This is the front wall of the hollow steel arm that carries an X-ray C-arm from the ceiling. It leads from a level beam down into an upright leg. Distances are out from the swivel axis and up from the isocentre, which lies on that axis.

- The side walls' inner faces are 320 mm apart; their front edges will be cut to follow this part.
- Top: the underside of the beam's top plate, 1,602 up. The beam's bottom plate, 1,472 to 1,482 up, butts against the front.
- Foot: the top edge of a 20 mm bearing plate, 182 up, with its front face 1,412 out.
- Moving covers sweep a ball of 1,300 mm radius about the isocentre; only the hub's neck, below this part, reaches further. The hose and its guide, which turn with the hub, reach about 1,410 mm.
- Cables cross the wall 1,545 up, in a bundle 110 wide and 45 high.
- The leg bends with 3.6 kN m over a depth of 108 mm.
- The finished box is closed, so welders reach it only from outside.
- 300 a year.

A single plate of S355, 10 mm thick, is laser-cut and rolled to an S. It falls steeply from the beam, slopes outward and ends upright, flush with the bearing plate's face. The two bends have radii of 1,200 and 800 mm, gentle enough for plain rolling, and the slope passes more than 1,400 mm from the isocentre, well clear of the moving covers. The hose and its guide pass the lower bend with about 30 mm to spare. That bend ends only 3 mm above the foot, where rolls leave a plate flat, so this end is pre-bent in a press first.

As one flange of the leg it carries about 3.6 kN m / 98 mm = 37 kN. Over 320 × 10 mm that is about 11.5 MPa.

The cable window is 130 × 70 mm with 25 mm corners. Even if the full force ran past it, the 190 mm that remain would see 19 MPa.

Both long edges are bevelled by 8 mm on the outer face, which leaves a 2 mm root. Below the beam, the seams can then be filled from outside and ground flush. The top 120 mm of the part stands inside the beam: its side seams and its top edge must be welded from below, before the beam's bottom plate goes in.

The model, in build123d:

```python
"""Arm front."""

from math import acos, sin, tan
from build123d import *

WELD_BEVEL = 8
ARM_HALF = 170
ARM_PLATE = 10
ARM_TOP_PLATE = 18
ARM_TOP = 1620
FRONT_S = 1412
FRONT_PATH = [(904, ARM_TOP - ARM_TOP_PLATE - 1.7), (985, 1110, 1200), (FRONT_S, 410, 800), (FRONT_S, 182)]
DUCT_Z = 1545
DUCT_SIZE = (130, 70)
ARM_IN = ARM_HALF - ARM_PLATE
X, Y, Z = Vector(1, 0, 0), Vector(0, 1, 0), Vector(0, 0, 1)
PROFILE = Plane((0, 0, 0), x_dir=-Y, z_dir=-X)  # (s, z)
CUT = Mode.SUBTRACT


def both(size):
    return (-size, size)


XY = Plane.XY


def rounded(points, close=True):
    """The wire through corners, with an arc at each one that has a radius."""
    corners, runs, edges = [Vector(p[0], p[1]) for p in points], [], []
    for k, (point, corner) in enumerate(zip(points, corners)):
        if len(point) < 3:
            runs.append([corner])
            continue
        a, b = (corners[k - 1] - corner).normalized(), (corners[(k + 1) % len(corners)] - corner).normalized()
        half, r = acos(a.dot(b)) / 2, point[2]
        runs.append([corner + a * (r / tan(half)), corner + (a + b).normalized() * (r / sin(half) - r), corner + b * (r / tan(half))])
    for run, after in zip(runs, runs[1:] + [runs[0] if close else None]):
        if len(run) == 3:
            edges.append(Edge.make_three_point_arc(*run))
        if after and (after[0] - run[-1]).length > 1e-5:
            edges.append(Edge.make_line(run[-1], after[0]))
    return Wire(edges)


def outline(points, *holes):
    return Face(rounded(points), [rounded(hole) for hole in holes])


def shifted(path, by):
    """A path moved to its left."""
    ways = [(Vector(*b[:2]) - Vector(*a[:2])).normalized() for a, b in zip(path, path[1:])]
    moved = []
    for point, a, b in zip(path, ways[:1] + ways, ways + ways[-1:]):
        spot = Vector(*point[:2]) + Z.cross(a + b) * (by / (1 + a.dot(b)))
        moved.append((spot.X, spot.Y, *(r - by * (1 if a.cross(b).Z > 0 else -1) for r in point[2:])))
    return moved


def band(path, thickness):
    """The section of a sheet that lies to the left of a path."""
    return outline(path + shifted(path, thickness)[::-1])


def prism(section, span, plane=XY, mode=Mode.ADD):
    """Extrudes a section, or a list of corners, over a span of a plane's normal."""
    face = outline(section) if isinstance(section, list) else section
    return extrude(plane.offset(span[0]) * face, span[1] - span[0], dir=plane.z_dir, mode=mode)


def reach(path, z):
    """How far out the first straight of a path is at a height."""
    (s0, z0), (s1, z1, *_) = path[:2]
    return s0 + (s1 - s0) * (z - z0) / (z1 - z0)


def bevel(edges):
    """The groove of a butt weld, down to a root face of 2 in a 10 mm plate, more in a thicker one. The bead that fills it is not drawn"""
    chamfer(list(edges), WELD_BEVEL)


def arm_web(path, thickness):
    """The arm's front or back, rolled to its S-curve, with a window for the cables."""
    along = Vector(0, path[0][0] - path[1][0], path[1][1] - path[0][1])
    with BuildPart() as web:
        prism(band(path, thickness), both(ARM_IN), PROFILE)
        with BuildSketch(Plane((0, -reach(path, DUCT_Z), DUCT_Z), x_dir=X, z_dir=along.cross(X))):
            RectangleRounded(*DUCT_SIZE, 25)
        extrude(amount=2 * ARM_PLATE, both=True, mode=CUT)
    return web.part


def web_seams(web, path):
    """The outer edges of a web along both its sides."""
    skin = PROFILE * rounded(path, close=False)
    seams = [(edge, edge @ 0.5) for edge in web.edges()]
    return [edge for edge, p in seams if skin.distance_to((0, p.Y, p.Z)) < 0.01 and abs(p.X) > ARM_IN - 1]


with BuildPart() as front:
    add(arm_web(FRONT_PATH, ARM_PLATE))
    bevel(web_seams(front, FRONT_PATH))

result = front.part
```
